- Drives one pair of legs of a walking robot from its line shaft, 18 to 1, and must hold them when the power is off.
- Wheel: acetal, 18 teeth, module 0.8, 20 degree flanks, cut for a right-hand single start at 6 degrees. Pitch diameter 14.48 mm, tip diameter 16.1.
- Axes cross at right angles, 11 mm apart, in printed seats.
- Shaft: 3 mm hexagon with one corner milled off, 1.5 mm from the axis. The thread's groove must face that corner at the middle of the worm's length, because the legs are timed by it.
- Room along the shaft: 13.5 mm, between a clip and a thrust washer.
- Load: 14 N along the axis and 14 mN m when a leg jams; 630 rpm in grease.
- 80 a year.

Brass runs well against an acetal wheel in grease, and C360 cuts and broaches cleanly. The thread is chased on the lathe with a 40 degree form tool.

A pitch diameter of 7.32 mm leaves 0.1 mm between the pitch lines at 11 mm centres, and the groove is cut 0.15 mm wide of nominal. Both allow for printed seats. The lead angle comes to about 6 degrees, shallow enough for greased friction to hold the legs.

The wheel's tips dip into the thread over 9.4 mm. The worm is 13.4 mm long, so its chamfered ends stay out of the mesh.

The bore is broached to 3.03 mm with one corner left filled, on the side that the groove faces at mid-length. That key fixes the thread's phase on the shaft. Under the 5.32 mm root, 0.9 mm of wall remains at the hexagon's corners. A countersink at one end leads the shaft in.

CAD program (build123d, mm):

```python
"""Worm. Single start, right hand, along z from its middle, where the groove faces +x as the key does."""

import math
from build123d import *

AXLE_Z = -11
WORM_MODULE = 0.8
WHEEL_TEETH = 18
HELIX = 6
WORM_BACKLASH = 0.15
MESH_ROOM = 0.1
WORM_LEAD = math.pi * WORM_MODULE / math.cos(math.radians(HELIX))
WHEEL_D = WHEEL_TEETH * WORM_LEAD / math.pi
WORM_D = -2 * (AXLE_Z + MESH_ROOM) - WHEEL_D
WORM_L = 13.4
WORM_CHAMFER = 0.5
SLIDE = 0.03
SHAFT_MOUTH = 3.8
SHAFT_HEX = 3


def hexagon(across):
    with BuildSketch() as section:
        RegularPolygon(across / 2, 6, major_radius=False)
    return section.sketch


WORM_OD, WORM_ROOT = WORM_D + 2 * WORM_MODULE, WORM_D - 2.5 * WORM_MODULE
WORM_FLANK = math.tan(math.radians(20))
WORM_GAP = WORM_LEAD / 2 + WORM_BACKLASH - 2.5 * WORM_MODULE * WORM_FLANK  # width of the groove's floor


def lead_in(d, z, way):
    """The countersink of a bore's mouth at z; way points into the piece."""
    return Solid.make_cone(d / 2, 0, d / 2, Plane((0, 0, z), z_dir=(0, 0, way)))


def worm_bore():
    """The line shaft's hexagon with its key, toward +x."""
    with BuildSketch() as section:
        add(hexagon(SHAFT_HEX + SLIDE))
        with Locations(((SHAFT_HEX + SLIDE) / 2, 0)):
            Rectangle(SHAFT_HEX, SHAFT_HEX, align=(Align.MIN, Align.CENTER), mode=Mode.SUBTRACT)
    return section.sketch


depth = (WORM_OD - WORM_ROOT) / 2 + 0.2
mouth = WORM_GAP / 2 + depth * WORM_FLANK
with BuildPart() as turn:
    with BuildSketch(Plane.XZ):
        Polygon((WORM_ROOT / 2, -WORM_GAP / 2), (WORM_ROOT / 2 + depth, -mouth), (WORM_ROOT / 2 + depth, mouth), (WORM_ROOT / 2, WORM_GAP / 2), align=None)
    sweep(path=Edge.make_helix(WORM_LEAD, WORM_LEAD, WORM_D / 2), is_frenet=True)
with BuildPart() as part:
    Cylinder(WORM_OD / 2, WORM_L, rotation=(0, 0, 45))
    chamfer(part.edges().filter_by(GeomType.CIRCLE), WORM_CHAMFER)
    for k in range(-4, 4):
        with Locations((0, 0, k * WORM_LEAD)):
            add(turn.part, mode=Mode.SUBTRACT)
    extrude(worm_bore(), amount=WORM_L, both=True, mode=Mode.SUBTRACT)
    add(lead_in(SHAFT_MOUTH, -WORM_L / 2, 1), mode=Mode.SUBTRACT)

result = part.part
```
